- Closes a robot mower's electronics room (IP66, outdoors) and carries its floating shell. Millimetres: x from the nose, z from the ground.
- Tub rim, z 150: corners (52, ±80), (80, ±116), (510, ±116), (534, ±80). Seal stands 0.7 proud. Screw bosses: (43, ±45), (135/210/285/358/452, ±125), (542, ±52).
- Shell posts, 8 square, slide on z 161 at (185, ±135) and (496, ±128): 3 forward, 6 back, front pair 2.7 aside. Springs, 9 × 18, lie 20 ahead, half in each part; 26 N each.
- Knob shaft: 12, at (235, 0), shoulder z 193.3. Its knob, 60 across, sets the cutting height in 7 clicks over 102°; the pointer starts 45° from +x toward +y. Click spring: screws (197, −24/−34), z 187.3.
- Keypad screws (283/321, −36/12), z 216.3; keys (311, −27/−12/3), (295, −12); lamps (285, −22/−12/−2). A film, 50 × 58 about (302, −12), is glued over keys and lamps and seals them.
- Rocker switch 19 × 12.7: (302, 32). M12 switches: (478.5, ±16). An 8 mm vent.
- Room: z 174 ahead of x 135, 204 behind x 170; 231 for x 265–340, |y| < 50.
- 20,000 yearly.

One piece must seal, guide the posts and hold the controls, so I mould it in PC-ABS with 3.5 mm walls and 1.5° of draft on the sides; the console's sides are 2.8 mm and its top 2.5 mm.

The roof is at z 172 over the nose and ramps up to 203 for the knob shaft. A console rises to z 226 to bring the keys up to the user. Five ribs, 9 mm deep, stiffen the flat rear roof.

A flange covers the seal. The 14 screws sit in tabs outside it, each between two gussets, so no screw hole enters the dry room.

The posts run in ears outside the wall. The slots are 19.6 mm long: 8 mm of post, 9 mm of travel and 1.3 mm spare at each end, so the posts don't take the end of a bump. They are 13.6 mm wide at the front and 8.4 at the rear, so the shell swings about its rear posts. A trough 4.7 mm deep holds half of each spring.

The shaft runs in a 12.25 mm bore, lengthened by a boss to 6.8 mm, with an O-ring seat above it.

The part in CadQuery (millimetres):

```python
"""Chassis lid."""

from math import radians, tan
import cadquery as cq

LENGTH = 566
WIDTH = 402
CUTTER_X = 235
KNOB_TURN = 102
BUMP = (-3, 6)
YAW = 0.5
STOP_X = 477
STOP_FOOT_Y = 16
TUB_PLAN = [(52, 80), (80, 116), (510, 116), (534, 80)]
TUB_CORNER = 16
TUB_DRAFT = 1.5
RIM_Z = 150
RIM_W = 5
LID_WALL, LID_LOW, LID_TOP, LID_RAMP = 3.5, 172, 203, (140, 172)
LID_SCREWS = [(43, 45), (135, 125), (210, 125), (285, 125), (358, 125), (452, 125), (542, 52)]
LID_TAB, LID_GUSSET = 16, 15
POSTS = [(185, 135), (496, 128)]
EAR_Z = 161
POST_NECK = 8
POST_COIL = (9, 1, 18)
SPRING_X = -20
TROUGH_DEEP = 4.7
CONSOLE_X, CONSOLE_SIZE, CONSOLE_Z = 302, (62, 96), 226
KEYPAD_AT = (CONSOLE_X, -12, 214.7)
KEYPAD_HOLES = [(-19, 24), (19, 24)]
KEYS, LAMPS = [(9, -15), (9, 0), (9, 15), (-7, 0)], [(-17, -10), (-17, 0), (-17, 10)]
SWITCH_AT, BREATHER_AT = (CONSOLE_X, 32), (420, 80)
STOP_SWITCH = (STOP_X + sum(BUMP) / 2, STOP_FOOT_Y)
STOP_BUSH = (12, 6)
BOARD_T = 1.6
NOTCH_R = 38
CLICKS = 7
KNOB_D = 60
JOURNAL_D = 12
LEAF_T = 0.61
LEAF_Z = 186.7
LEAF_HOLES = (24, 34)
BIG = (3.3, 4.6, 8.6)
SMALL = (2.3, 3.3, 6.4)
PIN_DRAFT = 0.55


def slope(angle):
    return tan(radians(angle))


def both(points):
    """Each point, and its twin on the other side."""
    return [(x, side * y) for x, y in points for side in (-1, 1)]


POST_PLAY = [(POSTS[1][0] - POSTS[0][0]) * slope(YAW) + 0.1, 0.2]


def outline(points, radius=0):
    wire = cq.Wire.makePolygon([cq.Vector(x, y, 0) for x, y in points], close=True)
    if radius:
        face = cq.Face.makeFromWires(wire)
        wire = face.fillet2D(radius, face.Vertices()).outerWire()
    return wire


def oblong(x, y, length, width, radius=0):
    corners = [(-1, -1), (1, -1), (1, 1), (-1, 1)]
    return outline([(x + i * length / 2, y + j * width / 2) for i, j in corners], radius)


def inset(points, by):
    """A closed, anticlockwise polygon, moved inward."""

    def inward(p, q):
        along = (cq.Vector(*q, 0) - cq.Vector(*p, 0)).normalized()
        return cq.Vector(-along.y, along.x, 0)

    moved = []
    for before, here, after in zip([points[-1], *points], points, [*points[1:], points[0]]):
        a, b = inward(before, here), inward(here, after)
        corner = cq.Vector(*here, 0) + (a + b) * (by / (1 + a.dot(b)))
        moved.append((corner.x, corner.y))
    return moved


def drafted(wire, z0, z1, draft=1.0):
    """An outline at z0, drawn up or down to z1 and narrowing on the way."""
    solid = cq.Workplane("XY").add(wire).toPending().extrude(abs(z1 - z0), taper=draft)
    if z1 < z0:
        solid = solid.mirror("XY")
    return solid.translate((0, 0, z0))


def pin(x, y, d, z0, z1, draft=PIN_DRAFT):
    """A round boss or core pin, d across at z0 and narrowing toward z1."""
    height = abs(z1 - z0)
    at, way = cq.Vector(x, y, z0), cq.Vector(0, 0, 1 if z1 > z0 else -1)
    if draft:
        return cq.Solid.makeCone(d / 2, d / 2 - height * slope(draft), height, at, way)
    return cq.Solid.makeCylinder(d / 2, height, at, way)


def bosses(points, d, z0, z1, draft=0.75):
    """Round bosses from their roots at z0 to their tips at z1, where they are d across."""
    root = d + 2 * abs(z1 - z0) * slope(draft)
    return cq.Workplane("XY").newObject([pin(x, y, root, z0, z1, draft) for x, y in points])


def holes(points, d, z0, z1, draft=0.0):
    return cq.Workplane("XY").newObject([pin(x, y, d, z0, z1, draft) for x, y in points])


def pilots(points, screw, z0, z1):
    """Blind holes for thread-forming screws, from their mouths at z0."""
    return holes(points, screw[0], z0, z1, PIN_DRAFT)


def across(points, y0, y1):
    """An (x, z) outline, extruded from y0 to y1."""
    return cq.Workplane("XZ", origin=(0, y1, 0)).polyline(points).close().extrude(y1 - y0)


def pair(solid):
    return solid.mirror("XZ", union=True)


def tub_plan(out=0.0):
    """The tub's outer wall at its rim, moved outward."""
    points = [*((x, -y) for x, y in TUB_PLAN), *TUB_PLAN[::-1]]
    return outline(inset(points, -out), TUB_CORNER + out)


def lid_body(t=0.0):
    """The lid, t under its outer face: low over the nose, with a console for the keys."""
    shift = t * slope(22)
    side = [
        (0, RIM_Z - 1),
        (LENGTH, RIM_Z - 1),
        (LENGTH, LID_TOP - t),
        (LID_RAMP[1] + shift, LID_TOP - t),
        (LID_RAMP[0] + shift, LID_LOW - t),
        (0, LID_LOW - t),
    ]
    console = drafted(
        oblong(CONSOLE_X, 0, CONSOLE_SIZE[0] - 1.6 * t, CONSOLE_SIZE[1] - 1.6 * t, 8 - t),
        LID_TOP - 6,
        CONSOLE_Z - t * 2.5 / LID_WALL,
        2,
    )
    return (
        drafted(tub_plan(-t), RIM_Z, LID_TOP + 1, TUB_DRAFT)
        .intersect(across(side, -WIDTH, WIDTH))
        .union(console)
    )


def on_keypad(points):
    return [(KEYPAD_AT[0] + x, KEYPAD_AT[1] + y) for x, y in points]


def trough(x, y, play):
    """Half the window of a post's spring, with a lead-in at each end."""
    half = [
        (POST_COIL[2] / 2 + 0.95, EAR_Z),
        (POST_COIL[2] / 2 + 0.04, EAR_Z - 0.9),
        (POST_COIL[2] / 2, EAR_Z - TROUGH_DEEP),
    ]
    side = [*((x + SPRING_X + end, z) for end, z in half), *((x + SPRING_X - end, z) for end, z in half[::-1])]
    window = oblong(x + SPRING_X, y, 40, POST_COIL[0] + 0.2 + 2 * play)
    return across(side, y - 20, y + 20).intersect(drafted(window, EAR_Z, EAR_Z - 6, 0.55))


def post_ears():
    """Each post's place, and its play to either side."""
    return [(x, side * y, play) for (x, y), play in zip(POSTS, POST_PLAY) for side in (-1, 1)]


def ear_hollow(x, y, play):
    return drafted(oblong(x + SPRING_X, y, POST_COIL[2], POST_COIL[0] + 2 * play), RIM_Z, EAR_Z - TROUGH_DEEP - 2.4)


def lid_tab():
    """A screw's tab between two gussets; the wall stands toward -y."""
    gusset = (
        cq.Workplane("YZ")
        .polyline([(-10, RIM_Z + 1), (1, RIM_Z + 1), (1, RIM_Z + LID_WALL), (-10, RIM_Z + LID_GUSSET)])
        .close()
        .extrude(LID_TAB)
        .intersect(drafted(oblong(LID_TAB / 2 - 1.8, 0, 2.4, 40), RIM_Z, RIM_Z + LID_GUSSET + 1))
    )
    return (
        drafted(oblong(0, -4, LID_TAB, 18, 3.5), RIM_Z, RIM_Z + LID_WALL)
        .union(gusset)
        .union(gusset.mirror("YZ"))
    )


under = LID_TOP - LID_WALL
ribs = cq.Workplane("XY")
for x in (350, 400, 450):
    ribs = ribs.union(drafted(oblong(x, 0, 2.4, WIDTH), under + 1, under - 9))
for y in (-60, 60):
    ribs = ribs.union(drafted(oblong(440, y, 200, 2.4), under + 1, under - 9))
ribs = ribs.intersect(lid_body(LID_WALL / 2))

lid = lid_body().union(drafted(tub_plan(RIM_W), RIM_Z, RIM_Z + 3))
facing = [90, *[0] * (len(LID_SCREWS) - 2), -90]
for (x, y), angle in zip(LID_SCREWS, facing):
    lid = lid.union(pair(lid_tab().rotate((0, 0, 0), (0, 0, 1), angle).translate((x, y, 0))))

# Ears for the shell's posts, tied to the wall; the front ones let the shell swing aside
front, rear, wall_y = SPRING_X - POST_COIL[2] / 2 - 3, POST_NECK / 2 + BUMP[1] + 4.2, TUB_PLAN[1][1] - 2
for (x, y), play in zip(POSTS, POST_PLAY):
    half, middle = POST_COIL[0] / 2 + play + 3, x + (front + rear) / 2
    tie_y, tie_w = (wall_y + y - half + 2) / 2, y - half + 2 - wall_y
    lid = lid.union(pair(drafted(oblong(middle, y, rear - front, 2 * half, 2), RIM_Z, EAR_Z)))
    lid = lid.union(pair(drafted(oblong(middle, tie_y, rear - front - 1, tie_w), RIM_Z, RIM_Z + 2.6)))
    for rib in (front + 3.5, (front + rear) / 2, rear - 3.5):
        lid = lid.union(pair(drafted(oblong(x + rib, tie_y, 2.6, tie_w), RIM_Z + 1, EAR_Z - 1)))

lid = lid.cut(lid_body(LID_WALL)).union(ribs)
for x, y, play in post_ears():
    neck = oblong(x + sum(BUMP) / 2, y, POST_NECK + BUMP[1] - BUMP[0] + 2.6, POST_NECK + 2 * play)
    lid = (
        lid.cut(trough(x, y, play))
        .cut(ear_hollow(x, y, play))
        .cut(drafted(neck, EAR_Z, RIM_Z - 1, 0.55))
    )
lid = lid.cut(holes(both(LID_SCREWS), BIG[1], RIM_Z - 1, RIM_Z + 5))

# The knob's bearing with its O-ring seat, and the ticks of the height scale
lid = (
    lid.union(bosses([(CUTTER_X, 0)], JOURNAL_D + 7.5, under + 1, under - 6))
    .cut(holes([(CUTTER_X, 0)], JOURNAL_D + 0.25, under - 7, LID_TOP))
    .cut(holes([(CUTTER_X, 0)], JOURNAL_D + 3.2, LID_TOP, LID_TOP - 2.7))
)
for k in range(CLICKS):
    tick = drafted(oblong(KNOB_D / 2 + 6, 0, 7 - 2 * (k % 2), 1.2), LID_TOP, LID_TOP - 0.5, 0)
    turn = 45 + k * KNOB_TURN / (CLICKS - 1)
    lid = lid.cut(tick.rotate((0, 0, 0), (0, 0, 1), turn).translate((CUTTER_X, 0, 0)))

# Bosses for the detent and the keypad board
for points, root, tip in (
    ([(CUTTER_X - NOTCH_R, -y) for y in LEAF_HOLES], under + 1, LEAF_Z + LEAF_T),
    (on_keypad(both(KEYPAD_HOLES)), CONSOLE_Z - 1.5, KEYPAD_AT[2] + BOARD_T),
):
    lid = lid.union(bosses(points, SMALL[2], root, tip))
    lid = lid.cut(pilots(points, SMALL, tip, min(root + 0.6, tip + 11)))

# Windows for keys, lamps, switches and breather
lid = (
    lid.cut(holes(both([STOP_SWITCH]), STOP_BUSH[0] + 0.3, LID_TOP + 1, under - 1, PIN_DRAFT))
    .cut(holes(on_keypad(KEYS), 12.6, CONSOLE_Z + 1, CONSOLE_Z - 4))
    .cut(holes(on_keypad(LAMPS), 3.4, CONSOLE_Z + 1, CONSOLE_Z - 4))
    .cut(drafted(oblong(*SWITCH_AT, 19.1, 12.8), CONSOLE_Z - 4, CONSOLE_Z + 1, 0))
    .cut(holes([BREATHER_AT], 8, LID_TOP + 1, under - 1))
)

result = lid
```
